- Joins the lower case of an air actuator to its yoke, houses the stem seals and lets the air in.
- Datum: the face on the yoke's head, which is 139.7 mm across.
- Yoke: four M10 screws on a 68 mm square reach 13 mm in.
- Stem guide: its 53.9 mm flange stands 3 mm in and centres the boss.
- Seal box: 45.9 mm across, from 3 to 27 mm, shut in on all sides.
- Stem: 23.5 mm.
- Lower case: S355 sheet 6.35 mm thick, underside at 35.25 mm, hole 110.5 mm; the joint is permanent and airtight.
- Air: up to 4.1 bar, from a G1/4 fitting at the back that seals on its face.
- Loads: 21.7 kN pull and 36.5 kN push between case and yoke; 22 kN upward from the stem guide at the end of the stroke.
- Outdoors; 200 a year.

The case joint must be airtight for good, so the boss is S235, turned from bar and welded to the case. A 110 mm spigot, 5 mm high, centres the case for welding.

Three bores from below, 54, 46 and 25 mm, take the guide's flange, the seal box and the stem in one line. The 46 mm pocket is 24 mm deep, so the box is shut in when the guide closes it.

The air port lies 14 mm up. Its 22 mm spot face is 1.35 mm deep, which gives the fitting's seal a full flat on the round side. From there a drilling runs inward and meets an 8 mm riser, 46 mm from the axis, which comes out inside the case's hole.

The four M10 threads run 16 mm deep, past the screws' 13 mm. Each screw carries 21.7 / 4 = 5.4 kN.

The part in OpenSCAD (millimetres):

```openscad
// Case boss.

$fn = 96;

EDGE = 1;  // usual chamfer
COARSE = [[3, 0.5], [4, 0.7], [5, 0.8], [8, 1.25], [10, 1.5], [20, 2.5]];  // ISO pitches
YOKE_Z = 362;
BEAD_W = 1.1;
YOKE_H = 289;
TOWER_D = 139.7;
YOKE_SCREW_D = 10;
YOKE_SCREW_DEPTH = 13;
YOKE_SCREW_SPAN = 68;
BOSS_Z = YOKE_Z + YOKE_H;
RIM_Z = 736;
LOWER_H = 48.5;
CLAMPED_T = 2.5;  // the diaphragm's rim, as squeezed between the lower and the upper case
CASE_Z = RIM_Z - CLAMPED_T / 2 - LOWER_H;
BOSS_SPIGOT_D = 110;
BOSS_SPIGOT_H = 5;
BOSS_SEAM = 26;
AIR_D = 13.157;
AIR_THREAD_L = 13;
AIR_DRILL = 11.8;
AIR_FACE_D = 22;
AIR_Z = 14;
AIR_FACE_Y = 68.5;
AIR_RISER_Y = 46;
AIR_RISER_D = 8;
ROD_D = 23.5;
GUIDE_FLANGE_D = 54;
PILOT_H = 3;  // the guide's flange stands so far into the case's boss, and centres it
SEAL_BOX_D = 46;
SEAL_BOX_H = 24;

eps = 0.01;

// A drilled hole with its 140 degree point, up from the origin.
module drilled(d, depth) {
    rotate_extrude()
        polygon([
            [0, -eps],
            [d / 2, -eps],
            [d / 2, depth],
            [0, depth + d / 2 / tan(70)]
        ]);
}

// Blind tapped hole: full thread 2 pitches past the screw, drilled 2 pitches deeper.
module tapped(d, depth) {
    pitch = lookup(d, COARSE);
    drilled(round((d - pitch + 0.01) * 10) / 10, depth + 4 * pitch);
    translate([0, 0, -eps])
        cylinder(d = d, h = depth + 2 * pitch + eps);
}

module boss_blank() {
    top = CASE_Z - BOSS_Z;
    hole = ROD_D + 1.5;
    pocket = PILOT_H + SEAL_BOX_H;
    profile = [
        [GUIDE_FLANGE_D / 2, EDGE / 2],
        [GUIDE_FLANGE_D / 2 + EDGE / 2, 0],
        [TOWER_D / 2 - EDGE / 2, 0],
        [TOWER_D / 2, EDGE / 2],
        [TOWER_D / 2, top],
        [BOSS_SPIGOT_D / 2, top],
        [BOSS_SPIGOT_D / 2, top + BOSS_SPIGOT_H - EDGE],
        [BOSS_SPIGOT_D / 2 - EDGE, top + BOSS_SPIGOT_H],
        [hole / 2, top + BOSS_SPIGOT_H],
        [hole / 2, pocket],
        [SEAL_BOX_D / 2, pocket],
        [SEAL_BOX_D / 2, PILOT_H + EDGE],
        [SEAL_BOX_D / 2 + EDGE, PILOT_H],
        [GUIDE_FLANGE_D / 2, PILOT_H]
    ];
    difference() {
        rotate_extrude($fn = 192)
            polygon(profile);
        bead();
    }
}

module bead() {
    translate([0, 0, BOSS_SEAM])
        linear_extrude(BEAD_W)
            difference() {
                circle(d = TOWER_D + 1, $fn = 192);
                circle(d = TOWER_D - 1, $fn = 192);
            }
}

module yoke_screws() {
    for (x = [-1, 1], y = [-1, 1])
        translate([x * YOKE_SCREW_SPAN / 2, y * YOKE_SCREW_SPAN / 2, 0])
            tapped(YOKE_SCREW_D, YOKE_SCREW_DEPTH);
}

module air_face() {
    translate([0, TOWER_D / 2 + eps, AIR_Z])
        rotate([90, 0, 0])
            cylinder(d = AIR_FACE_D, h = TOWER_D / 2 - AIR_FACE_Y + eps);
}

module air_thread() {
    translate([0, AIR_FACE_Y + eps, AIR_Z])
        rotate([90, 0, 0])
            cylinder(d = AIR_D, h = AIR_THREAD_L + eps);
}

module air_drill() {
    translate([0, AIR_FACE_Y, AIR_Z])
        rotate([90, 0, 0])
            drilled(AIR_DRILL, AIR_FACE_Y - AIR_RISER_Y + AIR_RISER_D);
}

module air_riser() {
    translate([0, AIR_RISER_Y, AIR_Z])
        cylinder(d = AIR_RISER_D, h = CASE_Z - BOSS_Z + BOSS_SPIGOT_H - AIR_Z + eps);
}

module boss() {
    difference() {
        boss_blank();
        yoke_screws();
        air_face();
        air_thread();
        air_drill();
        air_riser();
    }
}

boss();
```
